- Third-stage wheel of a servo gearbox, reduction 3.41:1; 235 rpm, 5.3 N m at stall, greased.
- Origin on its axis, underside z = 0.
- Driver: 17 teeth, module 0.4, 20 degrees, shift +0.3, 15 mm away, teeth from z = -0.9 to 2.2.
- On the opposite side, 16.75 mm away, stands the output shaft: 9.2 across up to z = 3.5, with a bearing 12 across above that. Its gear turns below z = -0.2.
- Hub: a pinion of 20 teeth, module 0.5, shift +0.4, comes from below. It is turned down to 10.8 across from z = 0 to 2.5 and is 11.4 across beneath. Its turned-down end is soft.
- Fixed cover roof at z = 3.0. On the driver's axis a fixed bush flange, 6 across, hangs from it down to z = 2.3.
- Needed: 1,500 a year.

The driver and ratio set 58 teeth, and a shift of -0.3 keeps the 15 mm. The tip is 23.76 across, which passes the output shaft with 16.75 - 11.88 - 4.6 = 0.27 mm to spare.

I make the wheel 2.4 thick. It covers the driver's teeth to their end and stays 0.6 below the roof and 1.1 below the bearing. The bush flange over the driver hangs 0.1 lower than the wheel's top, and the tip passes beside it with 15 - 11.88 - 3 = 0.12 mm to spare.

The hub joint carries 5.3 N m, about 1,000 N at the stub teeth. A broached 20-tooth serration takes this on its flanks: it reaches 0.4 into the stubs and presses by 0.02 on their tips. The 0.3 chamfer is on the underside, where the pinion enters. That face is also ground, because it seats on the pinion's shoulder and sets how true the wheel runs.

The upper face has a shallow recess, 19.8 across and 0.3 deep. The steel is 16MnCr5, turned, broached, hobbed and case-hardened.

The part in CadQuery (millimetres):

```python
"""Gear 3 wheel."""

import math
import cadquery as cq

BREAK, LEAD_IN = 0.2, 0.3
WHEEL_3 = (0.4, 58, -0.3)
PINION_3 = (0.5, 20, 0.4)
PRESSURE_ANGLE, BACKLASH = 20, 0.02  # backlash of each gear
PRESS = 0.02
STUB_3_D = 10.8
WHEEL_3_T = 2.4
RECESS_D = 19.8
RECESS_H = 0.3
STUB_GRIP = 0.4  # a wheel's serration reaches so far into the stub teeth


def tip_d(gear):
    module, teeth, shift = gear
    return module * (teeth + 2 + 2 * shift)


def root_d(gear):
    module, teeth, shift = gear
    return module * (teeth - 2.5 + 2 * shift)


def polar(r, degrees):
    return r * math.cos(math.radians(degrees)), r * math.sin(math.radians(degrees))


def half_tooth(gear, r, thinner=BACKLASH):
    """Half the angle that an involute tooth takes up at radius r."""
    module, teeth, shift = gear
    a, pitch_d = math.radians(PRESSURE_ANGLE), module * teeth
    thick = module * (math.pi / 2 + 2 * shift * math.tan(a)) - thinner
    b = math.acos(min(1, pitch_d / 2 * math.cos(a) / r))
    return math.degrees(thick / pitch_d + (math.tan(a) - a) - (math.tan(b) - b))


def toothed(gear, inner_d=None, outer_d=None, thinner=BACKLASH):
    """A gear's outline between two diameters, with a tooth on +x."""
    low, high = (inner_d or root_d(gear)) / 2, (outer_d or tip_d(gear)) / 2
    flank = [(r, half_tooth(gear, r, thinner)) for r in (low, (low + high) / 2, high)]
    step = 360 / gear[1]
    outline = cq.Workplane("XY").moveTo(*polar(low, -flank[0][1]))
    for k in range(gear[1]):
        rising = [polar(r, k * step - a) for r, a in flank]
        falling = [polar(r, k * step + a) for r, a in reversed(flank)]
        outline = (
            outline.threePointArc(rising[1], rising[2])
            .threePointArc(polar(high, k * step), falling[0])
            .threePointArc(falling[1], falling[2])
            .threePointArc(polar(low, (k + 0.5) * step), polar(low, (k + 1) * step - flank[0][1]))
        )
    return outline.close()


def serration(pinion, stub_d):
    """The broached hole of a wheel: it keys into the pinion's stub teeth and presses on their tips only."""
    return toothed(pinion, stub_d - 2 * STUB_GRIP, stub_d - PRESS)


def half_section(*corners):
    """Half the section of a round piece, from (diameter, z) corners."""
    return cq.Workplane("XZ").polyline([(d / 2, z) for d, z in corners]).close()


def lead_in(d, z, way, size=LEAD_IN):
    """The chamfer at the mouth of a bore that runs from z; way is 1 upward and -1 downward."""
    return half_section((0, z), (d + 2 * size, z), (d, z + way * size), (0, z + way * size)).revolve()


def gear_blank(*corners, gear):
    """A turned blank from (diameter, z) corners, with its teeth cut."""
    teeth = toothed(gear).extrude(max(z for _, z in corners))
    return half_section(*corners).revolve().intersect(teeth)


def rim(d, low, high, edge=BREAK):
    """Corners of a round rim from low to high, chamfered at both ends."""
    return [(d - 2 * edge, low), (d, low + edge), (d, high - edge), (d - 2 * edge, high)]


floor = WHEEL_3_T - RECESS_H
wheel = (
    gear_blank(
        (0, 0),
        *rim(tip_d(WHEEL_3), 0, WHEEL_3_T),
        (RECESS_D, WHEEL_3_T),
        (RECESS_D - 2 * RECESS_H, floor),
        (0, floor),
        gear=WHEEL_3,
    )
    .cut(serration(PINION_3, STUB_3_D).extrude(WHEEL_3_T))
    .cut(lead_in(STUB_3_D - 2 * STUB_GRIP, 0, 1))
)

result = wheel
```
